Design the fixed core of an outer-rotor motor that drives a drone's propeller directly. Heights are from its flat seat, which is held by four M4 screws on a 42 mm circle, 34.4 mm apart along the row of leads and 24.1 mm across it. The mount under the seat is 44 mm wide along that row. The shaft runs in two 24 x 6 mm bearings, at 4 to 10 and 40 to 46 mm, and the upper one must be free to slide on a wave spring 1 mm high.

The stator ring has a 56 mm bore and sits at 14 to 38 mm; its windings stand 4 mm beyond each end, from 30 mm radius outward. The spinning bell has an 82 mm bore, its rim at 3.5 mm and its web at 47 mm. Three 4.2 mm leads in bushes rise through the seat in a row 33.8 mm off the axis, 7.5 mm apart. Lift reaches 150 N and torque 6 N m, in spray and hose water. The air gap is only 0.5 mm. Yearly need: 1,600.

With a 0.5 mm air gap, stator and shaft must share one axis. So the stator's barrel and both bearing seats are turned in one chucking, in 6061-T6; a boring bar reaches the lower seat from above, through the 21.5 mm waist between the two.

- The lower seat is 23.99 mm and grips its bearing. The upper is 24.02 mm, so that the spring can push that bearing along and take up end play.
- The stator slides over a 55.96 mm barrel and rests on a shoulder at 14 mm. Epoxy on the barrel holds it against the 6 N m, at about 0.05 N/mm².
- The screws have to lie inside the stator's bore, because the bell covers everything outside it. A 10 mm wide ring groove, open at the top, lets their heads down to a 4 mm floor.
- That groove leaves a 2 mm wall under the stator and a 4 mm wall round the lower bearing.
- Water would collect in the groove, so two 3 mm holes drain it. They lie 24 mm off the axis, and so open just beside the mount.
- The 78 mm flange is 3 mm thick. It stays 0.5 mm below the bell's rim, and has three 6 mm holes for the leads' bushes.

The model, in build123d:

```python
"""Motor base. Its flat seat, from which the brief counts heights, lies at z = 56."""

import math
from functools import cache
from build123d import *

def sin(angle):
    return math.sin(math.radians(angle))


def cos(angle):
    return math.cos(math.radians(angle))


def polar(radius, angle):
    return radius * cos(angle), radius * sin(angle)


def corners(x, y):
    return [(x, y), (-x, y), (-x, -y), (x, -y)]


CLEAR = {3: 3.4, 4: 4.5, 5: 5.5, 6: 6.6}
MOUNT_TOP = 54
LID_T = 2
PHASE_X = -33.8
PHASE_PITCH = 7.5
PHASE_HOLE_D = 6
PHASES = [(PHASE_X, k * PHASE_PITCH) for k in (-1, 0, 1)]
BASE_SCREW_CIRCLE = 42
BASE_SCREWS = corners(*polar(BASE_SCREW_CIRCLE / 2, 55))
MOTOR_Z = MOUNT_TOP + LID_T
BASE_D, BASE_T, BASE_FLOOR, BASE_GROOVE = 78, 3, 60, 10
DRAINS, DRAIN_D = [(0, -24), (0, 24)], 3
STATOR_BORE = 56
STATOR_Z = 70
STACK = 24
BEARING_D = 24
BEARING_W = 6
BEARING_ZS = (60, 96)
BASE_TOP, BEARING_SEAT_D = BEARING_ZS[1] + BEARING_W, BEARING_D - 0.01  # M7
FLOATING_SEAT_D, WAVE_H = BEARING_D + 0.02, 1  # G7: the upper outer ring floats on a wave spring
CUT = Mode.SUBTRACT
UP = Vector(0, 0, 1)
X = Vector(1, 0, 0)
Y = Vector(0, 1, 0)


def outline(points, plane=Plane.XY, radius=0):
    """A sketch through points. A third number rounds that corner; radius rounds the others."""
    with BuildSketch(plane) as sketch:
        with BuildLine():
            Polyline([p[:2] for p in points], close=True)
        make_face()
        rounds = {p[:2]: p[2] if len(p) > 2 else radius for p in points}
        for r in sorted(set(rounds.values()) - {0}):
            fillet([v for v in sketch.vertices() if any(rounds[p] == r and math.dist(p, (v.X, v.Y)) < 1e-5 for p in rounds)], r)
    return sketch.sketch


def turned(profile, axis=Axis.Z, mode=Mode.ADD):
    """Revolves a profile of (radius, place along the axis)."""
    plane = Plane(origin=(0, 0, 0), x_dir=X if axis.direction == UP else UP, z_dir=-Y if axis.direction == UP else Y)
    revolve(outline(profile, plane), axis, mode=mode)


def rod(d, start, way, length, mode=Mode.ADD):
    add(Solid.make_cylinder(d / 2, length, Plane(Vector(start), z_dir=way)), mode=mode)


def bore(d, start, way, depth):
    rod(d, start, way, depth, CUT)


BASE_OUTSIDE = [(BASE_D / 2, MOTOR_Z), (BASE_D / 2, MOTOR_Z + BASE_T), (STATOR_BORE / 2 + 1.5, MOTOR_Z + BASE_T), (STATOR_BORE / 2 + 1.5, STATOR_Z), (STATOR_BORE / 2 - 0.02, STATOR_Z),
                (STATOR_BORE / 2 - 0.02, STATOR_Z + STACK - 0.5), (STATOR_BORE / 2 - 0.52, STATOR_Z + STACK), (15.5, STATOR_Z + STACK), (15.5, BASE_TOP - 0.5), (15, BASE_TOP)]
BASE_WAIST = BEARING_D / 2 - 1.25
BASE_INSIDE = [(FLOATING_SEAT_D / 2 + 0.4, BASE_TOP), (FLOATING_SEAT_D / 2, BASE_TOP - 0.4), (FLOATING_SEAT_D / 2, BEARING_ZS[1] - WAVE_H), (BASE_WAIST, BEARING_ZS[1] - WAVE_H),
               (BASE_WAIST, BEARING_ZS[0] + BEARING_W), (BEARING_SEAT_D / 2, BEARING_ZS[0] + BEARING_W), (BEARING_SEAT_D / 2, MOTOR_Z + 0.5), (BEARING_SEAT_D / 2 + 0.5, MOTOR_Z)]


@cache
def make_motor_base():
    inner, outer = (BASE_SCREW_CIRCLE - BASE_GROOVE) / 2, (BASE_SCREW_CIRCLE + BASE_GROOVE) / 2
    with BuildPart() as base:
        turned(BASE_OUTSIDE + BASE_INSIDE)
        turned([(inner, BASE_FLOOR), (outer, BASE_FLOOR), (outer, BASE_TOP), (inner, BASE_TOP)], mode=CUT)
        for x, y in BASE_SCREWS:
            bore(CLEAR[4], (x, y, MOTOR_Z), UP, BASE_FLOOR - MOTOR_Z)
        for x, y in DRAINS:
            bore(DRAIN_D, (x, y, MOTOR_Z), UP, BASE_FLOOR - MOTOR_Z)
        for x, y in PHASES:
            bore(PHASE_HOLE_D, (x, y, MOTOR_Z), UP, BASE_T)
    return base.part


result = make_motor_base()
```
